A hand clamp needs its upper, fixed jaw, which takes 2 kN upward at the tip. Measure (x, z) in mm from a point on the clamp's screw axis, x rearward. The tip meets a 12 mm wide opposing tip at (-111.5, -5), and must reach 65 mm in from a plate's edge, past a 25 mm lip. The root is joined for good between the cheeks of a 3 mm 16MnCr5 sheet handle, 8.04 mm apart from x -24 to 20, and both are case hardened afterwards. The handle's back is open ahead of x -1.7; behind that its inner face falls from z 8.7 at x 9 to 6.8 at x 20. Each cheek is punched in at (-14.5, 4) as a dome, R4 and 1 mm high. The moving jaw turns below on a boss of 6 mm radius about (0, -3.5), with its edge running from (-3, 2.5) to (-14, -9.3). We make 50,000 a year.

Drop forging suits a deep C at this volume. The steel is 16MnCr5 like the handle, so that the brazed pair hardens in one cycle.

The window rises about 39 mm above the tip, which leaves room over the lip. At its back the arm is 18 mm deep and 8 mm thick: 2 kN × 82 mm = 164 Nm gives about 380 MPa nominal. The inside corner has a 9 mm radius, since curvature raises the stress there.

The root is 8 mm thick to fit the cheeks, with a dimple each side for the punched domes. Forging alone holds that thickness only to a few tenths, and the cheeks leave 0.04 mm in all, so the root and tang are coined cold to 8 mm, +0/-0.1, before the handle goes on. A tang runs back under the handle to x 20 and adds brazed area. The underside stays more than 1 mm clear of the moving jaw's boss.

The tip flares to 12 mm and its crown is ground to a land about 5 mm long. The sides have 5° of draft and rounded edges.

The part in CadQuery (millimetres):

```python
"""Fixed jaw."""

import math

import cadquery as cq

JAW_T, DRAFT, JAW_EDGE_R = 8, 5, 1.2
TIP_Z = -5
TIP_R = 4
TIP_T = 12
TIP_RAMP = (6, 13.5)
TIP_STOCK = 0.45
JAW_FRONT = -115.5
ROOT_REAR = -1.8
TANG_END = 20
FIXED_TIP = TIP_Z - TIP_STOCK
FIXED_JAW = [(JAW_FRONT, FIXED_TIP, TIP_R), (-106.8, FIXED_TIP, TIP_R), (-100.2, 33.8, 9), (-27.9, 35.4, 9),
             (-22.5, -7.5, 7), (-14.3, -7.5, 3), (-3.6, 3.8, 6.5), (4.3, 3.8, 6.5), (8.3, -2.6, 2.5),  # root, clear of the moving jaw
             (TANG_END, -2.6, 2.5), (TANG_END, 5.3, 2.5), (9, 7.5, 30), (ROOT_REAR, 8.6, 1.5),  # tang, under the handle's back
             (ROOT_REAR, 13, 3), (-5.2, 20.5, 10), (-13, 53.8, 19), (-116.2, 51.7, 16)]
STAKE = (-14.5, 4)
PEG_R, PEG_H = 4, 1  # the dome that the stake drives into a forged dimple in the root


def outline(corners):
    points = [(x, z) for x, z, _ in corners]
    sketch = cq.Sketch().polygon(points + points[:1])
    for x, z, radius in corners:
        if radius:
            sketch = sketch.reset().vertices(cq.selectors.NearestToPointSelector((x, z, 0))).fillet(radius)
    return sketch.reset()


def jaw_forging(corners, thickness, side):
    """A jaw before machining, flared toward its tip; side is 1 above the tips and -1 below."""
    flat, ramp = (TIP_Z + side * rise for rise in TIP_RAMP)
    face, far = -thickness / 2, TIP_Z + side * 70
    relief = (
        cq.Workplane("YZ", origin=(JAW_FRONT, 0, 0))
        .placeSketch(outline([(-TIP_T / 2, TIP_Z - side, 0), (-TIP_T / 2, flat, 5), (face, ramp, 3), (face, far, 0), (-TIP_T, far, 0), (-TIP_T, TIP_Z - side, 0)]))
        .extrude(20, both=True)
    )
    relief = relief.union(
        cq.Workplane("XY", origin=(JAW_FRONT + 20, face - TIP_T / 2, 0))
        .box(150, TIP_T / 2, 150, centered=(False, False, True))
    )

    # half of the jaw, drafted from the parting plane outward
    depth = TIP_T / 2 + 0.2
    parting = outline(corners).faces().val().outerWire()
    outer = parting.offset2D(-depth * math.tan(math.radians(DRAFT)), "intersection")[0]
    drafted = cq.Solid.makeLoft([parting, outer.moved(cq.Location((0, 0, depth)))], True)
    half = cq.Workplane(obj=drafted).rotate((0, 0, 0), (1, 0, 0), 90).cut(relief)

    # round the rim of the side, but not the bends within it
    sides = [f for f in half.faces().vals() if f.normalAt().y < -0.9]
    rim = [
        edge
        for f in sides
        for edge in f.Edges()
        if sum(any(edge.isSame(other) for other in s.Edges()) for s in sides) == 1
    ]
    return half.newObject(rim).fillet(JAW_EDGE_R).mirror("XZ", union=True)


def tip_land(z):
    """The stock that is ground off the crown of a tip at the height z."""
    return cq.Workplane("XY", origin=(JAW_FRONT, 0, z)).box(6 * TIP_R, TIP_T, 2 * TIP_STOCK)


def peg_balls():
    """The balls whose caps are the stakes' pegs, and the dimples for them."""
    return (
        cq.Workplane("XY")
        .pushPoints([(STAKE[0], side * (JAW_T / 2 - PEG_H + PEG_R), STAKE[1]) for side in (1, -1)])
        .sphere(PEG_R)
    )


result = jaw_forging(FIXED_JAW, JAW_T, 1).cut(peg_balls()).cut(tip_land(FIXED_TIP))
```
